The cabinet of a filling machine has a welded frame of 50 × 50 × 3 mm S235 tube. This piece ties its front and rear long rails together, in five places. Positions are in mm from the middle of the cabinet, on the floor.

- The rails' inner faces stand at y ±550.
- Two pieces lie under the deck plate at x −270 and 500, with their tops at z 763.
- Three lie at floor level at x −560, 0 and 500, with their tops at z 165.
- Two 8 mm rods for cables run beneath the upper pair at y −370 and 260. Their tops are at z 713, and they need support there.
- With full hoppers, the deck and all it carries weigh about 550 kg, an estimate. Take half of that, 2700 N, at mid-length of one piece.
- The frame is powder coated as a whole.
- 200 are needed a year.

All five places have the same span of 1100 mm, so one sawn length of tube serves both tiers. S235 welds to the rails without preparation. A 50 mm square section also fills the height from the deck plate, at 763, down to the cable rods, at 713, so the rods can be welded straight to its underside.

The wall is 3 mm, as in the rails. With 2700 N at mid-length the moment is 2700 × 1100 / 4 = 742,500 N mm. The section there has a modulus of about 7,400 mm³, so the stress is about 100 N/mm², well under the 235 at which this steel yields.

Both ends are welded all round, which would seal the tube. A 5 mm hole at mid-length lets out the air that expands during welding and in the coating oven. It is in the underside, where neither deck nor floor covers it. The modulus above already allows for it.

The model, in FreeCAD:

```python
"""Cross member, drawn along X about its own middle; in the cabinet it lies along y, the same way up."""

import FreeCAD as App
import Part
from FreeCAD import Vector

UP = Vector(0, 0, 1)

WIDTH = 1200
TUBE = 50
TUBE_WALL = 3
TUBE_R = 5
WELD_VENT = 5
END_RAIL = WIDTH - 2 * TUBE


def square_bar(length, size, r):
    """A square bar along X, centred on the origin, r rounds the long edges."""
    bar = Part.makeBox(length, size, size, Vector(-length / 2, -size / 2, -size / 2))
    long_edges = [e for e in bar.Edges if abs(e.Length - length) < 1e-6]
    return bar.makeFillet(r, long_edges)


def square_tube(length):
    outer = square_bar(length, TUBE, TUBE_R)
    inner = square_bar(length, TUBE - 2 * TUBE_WALL, TUBE_R - TUBE_WALL)
    return outer.cut(inner)


part = square_tube(END_RAIL)
# The vent goes through the bottom wall only
part = part.cut(Part.makeCylinder(WELD_VENT / 2, TUBE, Vector(0, 0, -TUBE), UP))

result = part
Part.show(result)
```
